In a solenoid vacuum valve this is the armature: it lifts the valve's stem by 4 mm with an estimated 104 N, and needs 3,000 pieces a year. Heights start at its underside with the valve shut, where it lies on a plastic ring of 11.2 to 15.2 mm diameter: it moves in a 20 mm bore that is magnetic up to 16.5 mm and non-magnetic above, the fixed pole is a hollow cone at 40° to the axis, from 18.6 mm across at 33.9 mm to 12 mm across at 37.8 mm, and the stem enters 8 mm from below, 8.02 mm thick with a 5 mm bore. A plastic sleeve, 20.3 mm long with a 7.08 mm seat of 6 mm, stands in its top and meets the fixed pole's floor at 51.8 mm to leave 0.3 mm between the poles; gas must pass from sleeve to stem, and bearings hold the axis within an estimated 0.11 mm in ungreased vacuum at 5 to 60 °C.

The part must carry flux and stay clean in vacuum without plating, so it is turned from annealed stainless 430, which is magnetic.

At 19.6 mm it leaves 0.2 mm to the bore all round. With the axis held within 0.11 mm it doesn't touch, and the gap that the flux has to cross stays small.

The top is a cone at 40°, matching the fixed pole. Over the 4.3 mm between the poles when shut, the faces are only 4.3 × sin 40° = 2.8 mm apart, which raises the pull at the start. The length follows from the open position: 37.8 − 4 − 0.3 = 33.5 mm.

The sleeve's pocket is 7 mm wide and 6 mm deep, so its floor is at 27.5 mm and the sleeve lands after exactly 4 mm. Cone and pocket are cut in one chucking, to keep the sleeve central in the pole. The stem's 8 mm bore is 10 mm deep. Between the two, a 3 mm hole passes the gas and leaves most of the steel for the flux.

The model, in build123d:

```python
"""Plunger."""

from math import radians, tan
from build123d import *

EDGE = 0.3  # broken edges
STEM_D = 8
PLUNGER_D = 19.6
PLUNGER_L = 33.5
PLUNGER_DRILL_DEPTH = 10
PLUNGER_VENT_D = 3
CONE_D, CONE_TIP_D, CONE_ANGLE = 18.6, 12, 40  # conical pole faces
STOP_D = 7
STOP_SINK = 6
CONE_H = (CONE_D - CONE_TIP_D) / 2 / tan(radians(CONE_ANGLE))
PLUNGER_RIM = PLUNGER_L - CONE_H * (PLUNGER_D - CONE_TIP_D) / (CONE_D - CONE_TIP_D)
PLUNGER_POINT = tan(radians(20))  # slope of a 140 degree drill's point


def section(points):
    """Half section of a round piece, from (diameter, height) points; a third number rounds that corner."""
    with BuildSketch(Plane.XZ) as sketch:
        Polygon(*[(d / 2, z) for d, z, *_ in points], align=None)
        for d, z, radius in [point for point in points if len(point) == 3]:
            fillet(sketch.vertices().sort_by_distance((d / 2, z))[0], radius)
    return sketch.sketch.face()


pocket, point = PLUNGER_L - STOP_SINK, PLUNGER_DRILL_DEPTH + (STEM_D - PLUNGER_VENT_D) / 2 * PLUNGER_POINT
with BuildPart() as plunger:
    revolve(section([(STEM_D, 0), (PLUNGER_D - 2 * EDGE, 0), (PLUNGER_D, EDGE), (PLUNGER_D, PLUNGER_RIM), (CONE_TIP_D, PLUNGER_L), (STOP_D, PLUNGER_L),
                     (STOP_D, pocket), (PLUNGER_VENT_D, pocket), (PLUNGER_VENT_D, point), (STEM_D, PLUNGER_DRILL_DEPTH)]), Axis.Z)

result = plunger.part
```
